Each hull of our survey catamaran gets reserve buoyancy at both ends, for the day a hull leaks. Please design one block that fits all four places, 48 a year. It is fixed by its wide end to a flat cross wall and points towards the bow or stern. The bow is the tight place: inside width is about 125 mm at the wall, 65 mm at 260 mm from it and 30 mm at 380 mm. The stern is roomier in width, but deck fittings and their leads reach 60 mm below the deck there, and the bilge starts to round in at about 185 mm. I want at least 2.5 litres in each block. The only load is its own lift. It may lie in salt water for days.

The block has to keep displacing water after days of soaking, so it is closed-cell foam. Sawing it from board needs no mould and wastes little.

The hull narrows towards its ends, so the block is a plain wedge: 108 mm wide at the wall, both sides running in at 6.5 degrees over 380 mm to a 21 mm tip. At 260 mm from the wall it is 49 mm wide, against 65 mm of room. Flat sides keep every cut straight, and the shape has no left or right hand.

Height is 120 mm, which fits between the deck fittings and the turn of the bilge. The volume is 380 × 120 × (108 + 21) / 2 = 2.9 litres, or 29 N of lift. The root is a flat face of 108 × 120 mm, ample to glue against that force.

The model, in CadQuery:

```python
"""Buoyancy block. The origin is its middle; the wide end, which is glued to the wall, lies at x = -190."""

import math
import cadquery as cq

FLOAT_LENGTH, FLOAT_HEIGHT, FLOAT_ROOT, FLOAT_TAPER = 380, 120, 108, 6.5

tip = FLOAT_ROOT / 2 - FLOAT_LENGTH * math.tan(math.radians(FLOAT_TAPER))

result = (
    cq.Workplane("XY")
    .polyline([
        (FLOAT_LENGTH / 2, tip),
        (-FLOAT_LENGTH / 2, FLOAT_ROOT / 2),
        (-FLOAT_LENGTH / 2, -FLOAT_ROOT / 2),
        (FLOAT_LENGTH / 2, -tip),
    ])
    .close()
    .extrude(FLOAT_HEIGHT / 2, both=True)
)
```
